This is the body of a single-use 384-well culture plate. It holds the liquid and carries all other pieces. Datum: plate centre, foot at z = 0; millimetres.

- Base 127.76 × 85.48, height 14.35, each ±0.25.
- 24 × 16 wells, pitch 4.5, A1 at (−51.75, 33.75); 90 µL each with 2 free.
- A clear polystyrene sheet, 111 × 75, seats from below at z 2.85 and seals round every well. Its 1 mm pins, 1.2 high, stand at (−27, −18) and (27, 22.5).
- Lid: inside 124.6 × 82.6, both −x corners cut by 6.1, rim at z 7.35.
- Stacking rim of the lid below: 123.9 × 81.6, 0.8 high.
- Grippers: 15 N on the middle 15 of each long side, up to z 6.
- Low stray light between wells.
- 4 to 40 °C, ethanol wipes.
- 20,000 a year.

Black medical polystyrene blocks light between wells and lets a laser weld the clear sheet to it. At 20,000 a year it is injection moulded.

The wells taper by 1° from 3.6 to 3.2 mm square over 11.5 mm and hold about 105 µL with 2 mm free. That leaves 1.3 mm walls at the weld face. The sheet's pins enter 1.3 mm sockets where well walls cross, clear of the liquid.

The body is 124 × 81.8 mm with two 6 mm corner cuts, so the lid fits one way. In the middle of each long side the flange rises to 6.8 mm, which gives the grippers a face below the lid. Posts behind it and ribs above carry the squeeze to the well block. The full-depth ribs stop 0.2 mm above the weld face, so they cannot hold the sheet off.

Lugs inside the skirt leave 0.26 mm a side round the stacking rim. Four gates sit in flats sunk 0.3 mm, within the footprint.

CAD program (CadQuery, mm):

```python
"""Frame."""

import math

import cadquery as cq

DRAFT, RIB_DRAFT = 1, 0.5
BASE_L, BASE_W, BASE_R, HEIGHT, FLANGE_H = 127.76, 85.48, 3.2, 14.35, 2.41
BODY_L, BODY_W, BODY_R, BODY_CUT = 124, 81.8, 1.8, 6  # SBS top; two cut corners mark the A1 end
WALL, EDGE_R = 1.1, 0.3
LEDGE_Z, DECK_Z = 1.5, HEIGHT - WALL
GRIP_L, GRIP_H = 21, 6.8  # raised flange in the middle of each long side
LUG_R, LUG_OUT, LUG_X, LUG_Y = 3.5, 0.6, (18, 45), 27  # lugs inside the skirt, which centre it on a lid in a stack
RIB_ROOT, RIB_X, END_RIBS, END_RIB_PITCH, POST_OUT = 0.8, 45, 5, 13.5, 1
LOW_RIB_X = (4.5, 22.5)  # these posts have ribs only from the deck to the height of the raised flange
RIB_BACK = 0.2  # ribs stop short of the weld face, so that the port sheet seats on the well walls alone
GATE_W, GATE_H, GATE_XS = 3, 1, [side * x for x in LUG_X for side in (-1, 1)]  # gates at the rear lugs
GATE_FLAT_L, GATE_FLAT_IN = 4, 0.3  # sunk flats keep the gates' stubs inside the footprint
PITCH, COLUMNS, ROWS = 4.5, 24, 16
WELL, WELL_R, WELL_DEPTH = 3.6, 0.5, 11.5  # square mouth and depth
FLOOR_Z = HEIGHT - WELL_DEPTH
FIELD_L, FIELD_W = COLUMNS * PITCH, ROWS * PITCH
BLOCK_RIM = 0.8  # the well block's outer wall beyond the field
CHIP = 3 * PITCH
CHIPS_AT = (0, PITCH / 2)
SOCKET_D = 1.3
SOCKET_DEPTH = 1.5
PINS_AT = [(side * 2 * CHIP, CHIPS_AT[1] + side * 1.5 * CHIP) for side in (-1, 1)]  # off centre, so it fits one way only


def both_sides(xs, y):
    return [(sx * x, sy * y) for x in xs for sx in (-1, 1) for sy in (-1, 1)]


def at_height(z):
    return cq.Workplane("XY", origin=(0, 0, z))


def rounded_outline(length, width, radius):
    return cq.Sketch().rect(length, width).vertices().fillet(radius)


def keyed_outline(length, width, cut, radius, inset=0):
    """A rounded rectangle with the two corners of the A1 end cut off."""
    return (
        cq.Sketch()
        .rect(length - 2 * inset, width - 2 * inset)
        .vertices("<X")
        .chamfer(cut - (2 - math.sqrt(2)) * inset)
        .reset()
        .vertices()
        .fillet(radius - inset)
    )


def frame_hollow():
    """The room under the frame: inside skirt and side wall, round the well block and between the ribs."""
    skirt_l, skirt_w = BASE_L - 2 * WALL, BASE_W - 2 * WALL
    lug_back = LUG_R - LUG_OUT
    skirt = (
        at_height(0)
        .placeSketch(rounded_outline(skirt_l, skirt_w, BASE_R - WALL))
        .extrude(LEDGE_Z, taper=DRAFT)
    )
    lugs = (
        at_height(LEDGE_Z)
        .pushPoints(both_sides(LUG_X, skirt_w / 2 + lug_back) + both_sides([skirt_l / 2 + lug_back], LUG_Y))
        .circle(LUG_R)
        .extrude(-LEDGE_Z, taper=DRAFT)
    )
    body = (
        at_height(LEDGE_Z)
        .placeSketch(keyed_outline(BODY_L, BODY_W, BODY_CUT, BODY_R, inset=WALL))
        .extrude(DECK_Z - LEDGE_Z, taper=DRAFT)
    )
    grip = at_height(0).rect(GRIP_L - 2 * WALL, skirt_w).extrude(GRIP_H - WALL, taper=DRAFT)
    hollow = skirt.cut(lugs).union(body).union(grip)

    block = (  # well block
        at_height(DECK_Z)
        .placeSketch(rounded_outline(FIELD_L + 2 * BLOCK_RIM, FIELD_W + 2 * BLOCK_RIM, WALL))
        .extrude(-(DECK_Z - FLOOR_Z), taper=DRAFT)
    )
    sockets = (  # sockets for the port sheet's pins, where well walls cross
        at_height(FLOOR_Z)
        .pushPoints(PINS_AT)
        .circle(SOCKET_D / 2)
        .extrude(SOCKET_DEPTH, taper=DRAFT)
    )
    hollow = hollow.cut(block).union(sockets)

    # Ribs tie the well block to the side wall, where each runs on to the ledge as a post.
    ribs = ([RIB_X], FIELD_L / 2, FIELD_W / 2, FLOOR_Z + RIB_BACK)
    low_ribs = (LOW_RIB_X, FIELD_L / 2, FIELD_W / 2, GRIP_H)
    posts = ([RIB_X, *LOW_RIB_X], BODY_L / 2 - WALL - POST_OUT, BODY_W / 2 - WALL - POST_OUT, LEDGE_Z)
    for side_xs, x, y, end_z in (ribs, low_ribs, posts):
        hollow = hollow.cut(
            at_height(DECK_Z)
            .pushPoints(both_sides(side_xs, (y + BASE_W / 2) / 2))
            .rect(RIB_ROOT, BASE_W / 2 - y)
            .rarray(x + BASE_L / 2, END_RIB_PITCH, 2, END_RIBS)
            .rect(BASE_L / 2 - x, RIB_ROOT)
            .extrude(-(DECK_Z - end_z), taper=RIB_DRAFT)
        )
    return hollow


def wells():
    pin = (
        at_height(HEIGHT)
        .rect(WELL, WELL)
        .extrude(-WELL_DEPTH, taper=DRAFT)
        .edges("not #Z")
        .fillet(WELL_R)
        .val()
    )
    return cq.Workplane("XY").rarray(PITCH, PITCH, COLUMNS, ROWS).eachpoint(lambda loc: pin.moved(loc))


flange = at_height(0).placeSketch(rounded_outline(BASE_L, BASE_W, BASE_R)).extrude(FLANGE_H, taper=DRAFT)
body = (
    at_height(FLANGE_H)
    .placeSketch(keyed_outline(BODY_L, BODY_W, BODY_CUT, BODY_R))
    .extrude(HEIGHT - FLANGE_H, taper=DRAFT)
)
grip = at_height(0).rect(GRIP_L, BASE_W).extrude(GRIP_H, taper=DRAFT)
gate_flats = (
    at_height(FLANGE_H)
    .pushPoints([(x, BASE_W / 2) for x in GATE_XS])
    .rect(GATE_FLAT_L, 2 * GATE_FLAT_IN)
    .extrude(-FLANGE_H, taper=DRAFT)
)
gates = (  # the gates' stubs at their longest
    at_height(0)
    .pushPoints([(x, BASE_W / 2 - GATE_FLAT_IN) for x in GATE_XS])
    .rect(GATE_W, 2 * GATE_FLAT_IN)
    .extrude(GATE_H, taper=DRAFT)
)

frame = flange.union(body).faces(">Z").edges().fillet(EDGE_R)
frame = frame.union(grip).cut(gate_flats).union(gates)
frame = frame.cut(frame_hollow()).cut(wells())

result = frame
```
